The arms of a field drone fold by hand about an upright pivot, a few times a day. You are to design that pivot.

It passes through two aluminium ears with 6 mm holes. The ears' inner faces are 26 mm apart and their outer seats 32 mm. Between them turns a tongue with a 6.2 mm eye. Two rubber friction washers between tongue and ears push the ears apart with about 1 kN. In flight a sleeve round the joint takes the arm's bending, so the pivot sees only handling loads. That sleeve's round bore leaves 4.3 mm of height over each seat on the pivot's axis, but only 1.3 mm at 4 mm to one side.

The pivot must come out for service from either side. Fertiliser and water get in. 1,600 a year.

Nothing may stand far out of the ears, so a headed bolt and nut won't fit under the sleeve. I make a plain pin with an M4 thread in each end. Low button-head screws close both ends, and taking out either one frees the pin.

The pin is 32 mm long, level with the seats. The screws tighten against its ends and don't pinch the ears, but their heads stop the ears from spreading. The 1 kN then pulls on the ring round the thread, 5.96 mm outside and 4 mm inside: 15.3 mm², or 65 MPa.

The diameter of 5.96 mm slides into the 6 mm holes by hand. Chamfered ends help it in. The threads are 9.5 mm deep, so solid metal remains in the middle.

Stainless 303 resists fertiliser better than plated steel that wears bare, and it turns and taps freely. The pin is passivated after turning.

CAD program (OpenSCAD, mm):

```openscad
// Hinge pin. It passes through both ears, and a screw is tightened into each end.

$fn = 96;

TAP_M4 = 9.5;
PIN_D = 6;
PIN_TOP = 16;
PIN_PLAY = 0.04;

PITCH_M4 = 0.7;

eps = 0.01;

function drill_depth(pitch, depth) = depth + 3 * pitch;

// A blind tapped hole down from the origin, with the tap drill's hole and point beyond it.
module tapped(size, pitch, depth) {
    core = (size - pitch) / 2;
    deep = drill_depth(pitch, depth);
    rotate_extrude()
        polygon([
            [0, eps], [size / 2, eps], [size / 2, -depth],
            [core, -depth], [core, -deep], [0, -deep - 0.6 * core]
        ]);
}

PIN_R = (PIN_D - PIN_PLAY) / 2;
PIN_PROFILE = [
    [PIN_R - 0.3, PIN_TOP], [PIN_R, PIN_TOP - 0.5],
    [PIN_R, 0.5 - PIN_TOP], [PIN_R - 0.3, -PIN_TOP]
];

difference() {
    rotate_extrude()
        polygon(concat([[0, PIN_TOP]], PIN_PROFILE, [[0, -PIN_TOP]]));
    for (end = [0, 1])
        mirror([0, 0, end])
            translate([0, 0, PIN_TOP])
                tapped(4, PITCH_M4, TAP_M4);
}
```
